- Props one end of a wooden bearer that carries a rover's deck.
- Datum: a point in the foot of a roof strut, at the floor's left rear corner. The right front corner is the same, turned half round.
- The bearer is 5 wide and 10 high and runs lengthwise. Its end lies 79.7 toward the rover's middle, its centre line 34.7 inboard and its underside 64 up.
- The foot has a round stub of 8 mm diameter, pointing at the bearer's end. At 10 from the datum it steps down to a tenon, 5.7 in diameter and 12 long, with a flat on its upper side 2.05 from the axis. The joint there is glued.
- The bearer is lowered in from above and stays dry. It must not slip off sideways or endwise.
- Load: up to 100 N down on the bearer's end, from a hand.
- Some damp. Two of this hand per rover: 200 a year.

The load comes down at a slant: the brace is 112 mm long and rises 65, so 100 N on the shoe becomes 100 x 112 / 65 = 172 N along it. A tube of 8 x 1 mm in PA12 sees 172 / 22 = 8 MPa. Buckling matters more. With both ends free to turn, it would give way at about 183 N. The glued tenon holds the foot fast and roughly doubles that.

At the top is a shoe with 2 mm walls, open above and toward the bearer. The end lies in it 10 mm long and 4 deep, with 0.3 of play and a bevelled lip to guide it in. The shoe's end wall and outer side wall take the slanting thrust.

The tube's foot has a socket with a matching flat, so the shoe cannot be glued on wrong way round. The play in the socket still lets it turn up to about 10 degrees either way, so the glue must set with the bearer lying in the shoe, which holds it straight. The last 5 mm under the shoe are solid. Two 4 mm holes let the powder out after printing, and any water later. The slanted shoe and hollow tube come out of the printer as one piece.

The model, in FreeCAD:

```python
"""Left brace. Props a bearer's end from the floor's corner, at the left rear and the right front. The shoe's end and outer wall take its thrust.."""

import math
import FreeCAD as App
import Part
from FreeCAD import Vector

BODY_L = 351
BODY_W = 176
FLOOR_Z = 26
DECK_Z = 105
WALL = 1.5
DECK_T = 4
CEILING, FRAME_PLAY = DECK_Z - DECK_T, 0.3
BAY_W = 72
DECK_POCKET_DEPTH = 2
BAY_REBATE = 9
BEARER_L, BEARER_T, BEARER_H = 180, 5, 10  # under each long edge of the bay
BEARER_X, BEARER_Z = BAY_W / 2 + BAY_REBATE + BEARER_T / 2, CEILING + DECK_POCKET_DEPTH - BEARER_H  # its middle and its underside
FRAME_SIDE = BODY_W / 2 - WALL - FRAME_PLAY
FRAME_END = BODY_L / 2 - WALL - FRAME_PLAY
STRUT_FOOT = 8
STRUT = (FRAME_SIDE - STRUT_FOOT / 2, FRAME_END - STRUT_FOOT / 2)
BRACE_D, BRACE_BORE, BRACE_SOLID, POWDER_HOLE = 8, 6, 10, 4  # a tube from each strut's foot to a bearer's end, solid under its shoe
STUB_L = 10
TENON_L = 12
TENON_FLAT = 0.8
SHOE_L, SHOE_H, SHOE_WALL, BRACE_LEAD_IN = 10, 4, 2, 0.5  # the bearer's end lies in it
BRACE_FOOT, BRACE_HEAD = (*STRUT, FLOOR_Z + 3), (BEARER_X, (BEARER_L - SHOE_L) / 2, BEARER_Z + 1)  # the ends of the left rear brace's axis
BRACE_L = math.dist(BRACE_FOOT, BRACE_HEAD)


def block(xs, ys, zs):
    """The box between these bounds."""
    return Part.makeBox(xs[1] - xs[0], ys[1] - ys[0], zs[1] - zs[0], Vector(xs[0], ys[0], zs[0]))


def both(half):
    return -half, half


def brace_place(side):
    """A rear brace's frame: its origin lies in a strut's foot, z runs up the brace, and y points downward."""
    foot, head = (Vector(side * x, y, z) for x, y, z in (BRACE_FOOT, BRACE_HEAD))
    z_dir = head - foot
    x_dir = z_dir.cross(Vector(0, 0, 1))
    return App.Placement(foot, App.Rotation(x_dir, z_dir.cross(x_dir), z_dir, "ZXY"))


def room_outline(grow, z):
    """The room's outline at height z, wider by grow on every side."""
    x0, x1 = [BEARER_X + x for x in both(half + grow)]
    y0, y1 = -grow, end + grow
    return Part.makePolygon([Vector(x0, y0, z), Vector(x1, y0, z), Vector(x1, y1, z), Vector(x0, y1, z), Vector(x0, y0, z)])


half, end, lip = BEARER_T / 2 + FRAME_PLAY, BEARER_L / 2 + FRAME_PLAY, BEARER_Z + SHOE_H

# shoe and room lie as in the rover
shoe = block([BEARER_X + x for x in both(half + SHOE_WALL)], (BEARER_L / 2 - SHOE_L, end + SHOE_WALL), (BEARER_Z - SHOE_WALL, lip))
room = block([BEARER_X + x for x in both(half)], (0, end), (BEARER_Z, lip - BRACE_LEAD_IN))
lead_in = Part.makeLoft([room_outline(0, lip - BRACE_LEAD_IN), room_outline(SHOE_H, lip - BRACE_LEAD_IN + SHOE_H)], True, True)
room = room.fuse(lead_in)

brace = Part.makeCylinder(BRACE_D / 2, BRACE_L - STUB_L, Vector(0, 0, STUB_L))

# the bore, with a flat along the tenon
bore = Part.makeCylinder(BRACE_BORE / 2, BRACE_L - BRACE_SOLID - STUB_L, Vector(0, 0, STUB_L))
flat = block(both(BRACE_D / 2), (-BRACE_D / 2, TENON_FLAT - BRACE_BORE / 2), (STUB_L, STUB_L + TENON_L))
brace = brace.cut(bore.cut(flat))

for z in (STUB_L + TENON_L + POWDER_HOLE, BRACE_L - BRACE_SOLID - POWDER_HOLE):
    brace = brace.cut(Part.makeCylinder(POWDER_HOLE / 2, BRACE_D, Vector(0, 0, z), Vector(0, 1, 0)))  # to blow the powder out, and to drain

to_brace = brace_place(1).inverse().toMatrix()
brace = brace.fuse(shoe.transformed(to_brace)).removeSplitter()
brace = brace.cut(room.transformed(to_brace)).removeSplitter()

result = brace
Part.show(result)
```
